Operator's box on the side of a knee-high beach robot, read and pressed from above. One a year.
- Frame: an upright side face under a level deck, 72 mm high at the outer end, tapering to 10 mm at 93 mm. Two M3 holes in the deck, 25 mm apart, lie 13.25 mm in from that face.
- Along the face, the box may use the 116 mm next to the frame's outer end. The holes are 36 and 61 mm from that end.
- Lid: 116 x 59 x 3 mm, with 2.9 mm tapping screws on 106 x 48 mm. It carries a display, a start button and a stop button; the stop button reaches 25 mm behind it, plus leads.
- Main switch: 6 mm threaded neck, reached from outside.
- Lead plugs to pass: one of 9.8 x 4.5 mm, and three pairs of thin switch leads.
- Someone may hit the stop button with 50 N, 38 mm out from the side face and 100 mm from the frame's outer end.
- Sun, 30 °C.

People look down on the robot, so the lid tilts outwards by 38°. That makes the box a wedge whose back lies flat on the frame's side.

A 6 mm thick tab, 44 mm wide, hooks over the deck to the two screws. When someone hits the stop button, the box turns about the deck's edge and its lower back bears on the frame's outer end, 61 mm down. A push square to the lid acts 49 mm from that edge and gives 50 x 49 / 61 = 40 N there, so the tab isn't left to carry the bending alone. The button also sits 51.5 mm past the tab's middle, along the face. That puts 50 x 51.5 = 2575 N mm sideways on the tab's neck, which is 44 x 5 mm where it meets the box: 1.6 MPa, which is little.

Inside there are 41.6 mm below the rim: 25 for the stop button and over 16 for its leads. Walls are 2.4 mm, and four corner posts take the lid's screws.

The outer wall has a 6.4 mm hole for the main switch and a 12 x 6 mm slot for the display's plug. A 12 mm hole in the end wall passes the switch leads.

It is printed in ASA, open side up, with support under the tab. PLA doesn't stand the sun here: a coloured wall takes up some 600 W/m² and sheds about 20 W/m² for each degree, so on a 30 °C day it reaches 30 + 600 / 20 = 60 °C. PLA softens at 55 to 60 °C, and the tab would creep under its screws. ASA softens at about 95 °C, 35 °C above the wall. It warps more than PLA as it cools, so it needs a closed, warm printer.

The model, in build123d:

```python
"""Display box. A wedge that leans on the frame's side and hangs from the deck by a tab. Printed in ASA, which stands the sun.

The origin is on the deck's edge, 58 mm from the frame's outer end, which is at +y. x runs outwards and down along the lid, z is square to it.
"""

import math
from build123d import *

CLEAR = {3: 3.4, 4: 4.5, 5: 5.5, 8: 8.2}  # clearance holes
PILOT = {2.2: 1.7, 2.9: 2.3}  # for thread-forming screws
BEAM_LEN = 2000
BEAM_START = 15
SPAN = BEAM_LEN + 2 * BEAM_START
HOUSING_W = 166
GRID_X = 15.5
GRID_Y = 25
GRID_COLUMNS = 10
GRID_ROWS = 4
GRID_FIRST = 11
COLUMNS = [(k - (GRID_COLUMNS - 1) / 2) * GRID_X for k in range(GRID_COLUMNS)]
FAR_ROWS = [SPAN - GRID_FIRST - k * GRID_Y for k in range(GRID_ROWS)]
CONSOLE_TILT = 38
CONSOLE_LEN = 116
CONSOLE_WALL = 2.4
CONSOLE_RIM, CONSOLE_FLOOR, CONSOLE_LEFT, CONSOLE_RIGHT = -4, -48, 9, 68  # from the deck's edge: the first two square to the lid, the others along it
CONSOLE_TAB, CONSOLE_TAB_T, CONSOLE_TAB_LEN, CONSOLE_RISER = 21, 6, 44, 4
CONSOLE_Y = SPAN - CONSOLE_LEN / 2
LID_SCREWS = [(u, y) for u in (15, 63) for y in (-53, 53)]
TOGGLE_AT = (-15, -30)  # in the outer wall
BUSH_D = 6
SWITCH_WAY, DISPLAY_WAY, WAY_LEN, WAY_W = (27, -14), (10, -14), 12, 6  # holes in the end and the outer wall that pass the leads' plugs
DOWN = (Align.CENTER, Align.CENTER, Align.MAX)


def front(y):
    """The upright plane at y, drawn in x and z; it faces -y."""
    return Plane.XZ.offset(-y)


CONSOLE_HOLES = [(COLUMNS[9], y) for y in FAR_ROWS[1:3]]


def slant(x, z):
    """A level and upright offset from the deck's edge, in the tilted frame of the display box."""
    return tuple(Vector(x, z).rotate(Axis.Z, CONSOLE_TILT))[:2]


def behind(x, w):
    """The point of the display box's section at height w that lies x from the frame's side."""
    tilt = math.radians(CONSOLE_TILT)
    return (x - w * math.sin(tilt)) / math.cos(tilt), w


rim, floor, right, wall = CONSOLE_RIM, CONSOLE_FLOOR, CONSOLE_RIGHT, CONSOLE_WALL
level = Location(Rot(0, -CONSOLE_TILT, 0))
with BuildPart() as box:
    with BuildSketch(Plane.XZ):
        Polygon(behind(0, rim), behind(0, floor), (right, floor), (right, rim), align=None)
    extrude(amount=CONSOLE_LEN / 2, both=True)
    with BuildPart(mode=Mode.SUBTRACT):
        with BuildSketch(Plane.XZ):
            Polygon(behind(wall, floor + wall), (right - wall, floor + wall), (right - wall, rim), (CONSOLE_LEFT + wall, rim), behind(wall, 2.5 * rim), align=None)
        extrude(amount=CONSOLE_LEN / 2 - wall, both=True)
        with Locations(*[(u, y, rim) for u, y in LID_SCREWS]):
            Box(8, 8, rim - floor, align=DOWN, mode=Mode.SUBTRACT)
    with BuildSketch(front((FAR_ROWS[1] + FAR_ROWS[2]) / 2 - CONSOLE_Y)):
        Polygon(behind(0, rim), behind(CONSOLE_RISER, rim), slant(CONSOLE_RISER, CONSOLE_TAB_T), slant(-CONSOLE_TAB, CONSOLE_TAB_T), slant(-CONSOLE_TAB, 0), (0, 0), align=None)
    extrude(amount=CONSOLE_TAB_LEN / 2, both=True)
    with Locations(*[level * Pos(x - HOUSING_W / 2, y - CONSOLE_Y, 0) for x, y in CONSOLE_HOLES]):
        Hole(CLEAR[3] / 2, 2 * CONSOLE_TAB_T)
    with Locations(*[(u, y, rim) for u, y in LID_SCREWS]):
        Hole(PILOT[2.9] / 2, 8)
    with BuildSketch(front(CONSOLE_LEN / 2)):
        with Locations(SWITCH_WAY):
            Circle(WAY_LEN / 2)
    extrude(amount=wall, mode=Mode.SUBTRACT)
    with BuildSketch(Plane.YZ.offset(right)):
        with Locations(DISPLAY_WAY):
            SlotOverall(WAY_LEN, WAY_W)
        with Locations(TOGGLE_AT):
            Circle(BUSH_D / 2 + 0.2)
    extrude(amount=-wall, mode=Mode.SUBTRACT)

result = box.part
```
